An aircraft's tail swings on a cross shaft, and each end of that shaft needs a bearing support on the fuselage's side plate.

- Shaft: 2.97 mm diameter. It turns with the tail and ends 4 mm outside the plate.
- Bearing: 3 × 7 × 3 mm. Its inner ring, 4.3 mm across, turns with the shaft.
- Side plate: 1 mm thick, with a 7.3 mm hole on the shaft's axis. Round the hole it ends in a lug of 8 mm radius.
- The support goes on from outside, after the shaft is through.
- Radial load: up to 40 N with the tail's drive stalled.
- The same part serves left and right; eight a year.

The plate is only 1 mm thick, too thin to hold a 3 mm wide bearing, so the bearing sits in a small flanged cup outside it. The cup is powder-printed PA12 with its seat reamed. At 40 N the seat sees 40 / (6.93 × 3) = 1.9 MPa, so nylon is ample.

A 7 mm spigot, 1 mm long, drops into the plate's hole and centres the cup. The flange is 15 mm across, which keeps it just inside the 16 mm lug and gives a broad glue face.

The cup stands 4 mm high, flush with the shaft's end: 3 mm for the bearing and 1 mm of floor. Behind the bearing the bore is 5.1 mm, so the floor stops the outer ring while the inner ring and shaft turn free. The seat has a 0.3 mm lead-in. Being round, the part fits either side.

The part in CadQuery (millimetres):

```python
"""Tail housing."""

import cadquery as cq

PLATE = 1
BEARING_D = 7
BEARING_W = 3
SEAT_PRESS = 0.07
LEAD_IN = 0.3
HOUSING_D, HOUSING_FLANGE, HOUSING_L, HOUSING_SPIGOT = 10, 15, 4, 7
SEAT_D = BEARING_D - SEAT_PRESS

r, stop = SEAT_D / 2, HOUSING_L - BEARING_W

result = (
    cq.Workplane("XZ")
    .polyline([
        (r - 0.9, -PLATE),
        (HOUSING_SPIGOT / 2, -PLATE),
        (HOUSING_SPIGOT / 2, 0),
        (HOUSING_FLANGE / 2, 0),
        (HOUSING_FLANGE / 2, 1.2),
        (HOUSING_D / 2, HOUSING_L),
        (r + LEAD_IN, HOUSING_L),
        (r, HOUSING_L - LEAD_IN),
        (r, stop),
        (r - 0.9, stop),
    ])
    .close()
    .revolve(360, (0, 0, 0), (0, 1, 0))
)
```
